A drone's frame needs a straight rail across its full width. Measured from the rail's middle, its ends sit on socket floors at 585 mm to each side, in sockets of 25.4 mm bore and 35 mm depth. Sleeves of the same bore slide along it to 0 and 300 mm to each side, and each sleeve has two 3.3 mm holes, 33 mm to either side of its centre and all facing one way. In the hardest place an arm's cylinder pulls across the rail with 270 N, or 600 N if it stalls, at 185 mm to each side of the middle. The craft flies, so weight counts. The workshop has a saw and a bench drill, and 25 rails are needed a year.

The sockets call for a 25 mm tube, which leaves 0.2 mm all round for adhesive. I choose phenolic laminate with a 1 mm wall: it saws and drills on plain machines, and at 1.4 g/cm³ the rail weighs about 124 g. Aluminium of the same section would weigh nearly twice as much.

Taken as simply supported between sleeves 300 mm apart, the rail sees 270 × 185 × 115/300 = 19 N m. Its section modulus is 435 mm³, so the stress is 44 MPa. A stall raises it to 98 MPa, which a load test must prove.

The length is 1,170 mm. Six 3.3 mm holes go through one wall only, in line with those in the sleeves, so that the sleeves are placed and clocked by the drilling. The holes stay 33 mm from the supports, away from the bending peak under the cylinder.

CAD program (CadQuery, mm):

```python
"""Long tube, along z from one end at z = 0; the rail's middle is at z = 585, and the holes face +x."""

import cadquery as cq

HALF_WIDTH = 600
RAIL_Y = 300  # from the rail's middle to each outer sleeve's centre
TUBE_D, TUBE_WALL = 25, 1
SOCKET_FLOOR = 15
RIVET_HOLE = 3.3
RIVET_AT = 33
LONG_TUBE = 2 * (HALF_WIDTH - SOCKET_FLOOR)
LONG_RIVETS = [LONG_TUBE / 2 + y + s * RIVET_AT for y in (-RAIL_Y, 0, RAIL_Y) for s in (-1, 1)]

tube = cq.Workplane("XY").circle(TUBE_D / 2).circle(TUBE_D / 2 - TUBE_WALL).extrude(LONG_TUBE)
rivet_holes = (
    cq.Workplane("YZ")
    .pushPoints([(0, z) for z in LONG_RIVETS])
    .circle(RIVET_HOLE / 2)
    .extrude(TUBE_D)
)

result = tube.cut(rivet_holes)
```
